- Holds up the front rim of a wheelbarrow's plastic tray and joins the two frame uprights beneath it.
- Datum: the rim's flat underside, midway between its two bolts; x across, y to the rear, mm.
- Two M8 carriage bolts at x ±110, y 0, with 8 mm square necks; 24 diameter washers and nuts below. The tray's shrinkage moves them crosswise.
- Uprights: tube ends pressed flat, 49 wide and 3.2 thick, centred at x ±187, y -7. They end 7 mm below the rim; welded.
- Space under the rim: y -19 to 18, x ±255, with rounded corners.
- Loads: 250 N down with a full tray; about 800 N forwards when it is tipped.
- Rain and muck.
- 4,000 a year.

The 7 mm between the rim and the uprights sets the thickness: 6.35 mm plate leaves about 0.6 mm for the weld gap.

The bar is 440 mm long, so it covers both flattened ends, which reach out to x ±212. Its 25.4 mm width keeps it clear of the walls on both sides.

The weakest sections are at the bolt slots. With a full tray 125 N presses down at each bolt, 77 mm inside its upright: 9.6 N·m and 87 MPa. Tipped, 400 N a bolt acts along the bar's width, where it is stiffer, and gives 47 MPa. S235 does.

The slots are 20 x 9 mm and run crosswise, the way the bolts wander; their narrow sides hold the square necks. A flat outline with two slots is a plain laser job, with 3 mm corners. The zinc goes on after welding.

The part in FreeCAD (millimetres):

```python
"""Rim bar."""

import FreeCAD as App
import Part
from FreeCAD import Vector

BAR_L = 440
BAR_W = 25.4
BAR_T = 6.35
BOLT_X = 110
SLOT_W = 9
SLOT_L = 20
SHEET_R = 3


def slot(x):
    r = SLOT_W / 2
    h = SLOT_L / 2 - r
    outline = Part.Wire([
        Part.LineSegment(Vector(x - h, -r, -BAR_T), Vector(x + h, -r, -BAR_T)).toShape(),
        Part.Arc(
            Vector(x + h, -r, -BAR_T),
            Vector(x + h + r, 0, -BAR_T),
            Vector(x + h, r, -BAR_T),
        ).toShape(),
        Part.LineSegment(Vector(x + h, r, -BAR_T), Vector(x - h, r, -BAR_T)).toShape(),
        Part.Arc(
            Vector(x - h, r, -BAR_T),
            Vector(x - h - r, 0, -BAR_T),
            Vector(x - h, -r, -BAR_T),
        ).toShape(),
    ])
    return Part.Face(outline).extrude(Vector(0, 0, BAR_T))


bar = Part.makeBox(BAR_L, BAR_W, BAR_T, Vector(-BAR_L / 2, -BAR_W / 2, -BAR_T))
corners = [e for e in bar.Edges if abs(e.tangentAt(e.FirstParameter).z) > 0.9]
bar = bar.makeFillet(SHEET_R, corners)

result = bar.cut(slot(-BOLT_X)).cut(slot(BOLT_X))
Part.show(result)
```
